Design the panel that holds a main switch and a charger inlet behind an opening in a robot's rear skin. The datum is the middle of a steel frame rung, 20 mm square, at its top face and rear face.

The opening is 96 wide and 40 high, centred 40 above the datum. The skin's inner face lies 90 behind the datum at the middle of the opening and about 80 at its upper corners. The rocker switch snaps into a 28.5 x 22 cut-out and has a 31 x 25 rim. The inlet has an M16 barrel, a 19 mm rim and a 19 mm hexagon nut behind.

Keep the space below the rung's top face free, because the battery comes out that way. Assume 50 N on the switch or hanging from the plug. The frame is welded and painted. Yearly need: 500 pieces.

Both fittings should sit just inside the skin, closed off from the works behind. One bend does it: a flat leg lies 15 mm onto the rung and is welded there, and an upright leg stands 76 mm behind the rung's rear face.

I use 2 mm DC01 sheet, laser-cut, which welds to the steel rung and is painted with the frame. Fifty newtons hanging 30 mm out on the plug bend the flat leg with 50 x 106 = 5300 N mm. On a section 108 wide that is 5300 / 72 = 74 MPa, well under yield.

The 108 width and 63 height cover the whole opening as seen from straight behind. The switch's cut-out is 22 mm to one side of the middle and the inlet's 16.2 mm hole 24 mm to the other, which leaves 21 mm between their rims for fingers and a plug. Everything stays above the rung, clear of the battery's path.

The part in CadQuery (millimetres):

```python
"""Service bracket."""

import cadquery as cq

SERVICE_Z = 520
SERVICE_Y, SERVICE_T, SWITCH_X, SOCKET_X = 136, 2, 22, -24
TUBE = 20
UPRIGHT_Y = 50
LOW_RUNG_Z = 470


def make_service_bracket():
    """Welded on the frame's rear rung, above the battery's way out. Origin 76 behind the brief's datum, on the upright leg's rear face; y points to the rear."""
    high = SERVICE_Z - LOW_RUNG_Z - TUBE / 2
    front, top, t = UPRIGHT_Y - 5 - SERVICE_Y, high + 23, SERVICE_T
    bracket = (
        cq.Workplane("YZ")
        .moveTo(front, 0)
        .lineTo(-2 * t, 0)
        .tangentArcPoint((0, 2 * t), relative=False)
        .lineTo(0, top)
        .lineTo(-t, top)
        .lineTo(-t, 2 * t)
        .tangentArcPoint((-2 * t, t), relative=False)
        .lineTo(front, t)
        .close()
        .extrude(108 / 2, both=True)
    )
    openings = (
        cq.Workplane("XZ")
        .moveTo(SWITCH_X, high)
        .rect(28.5, 22)  # cut-out of a 31 x 25 rocker switch
        .moveTo(SOCKET_X, high)
        .circle(8.1)  # GX16 socket
        .extrude(SERVICE_T)
    )
    return bracket.cut(openings)


result = make_service_bracket()
```
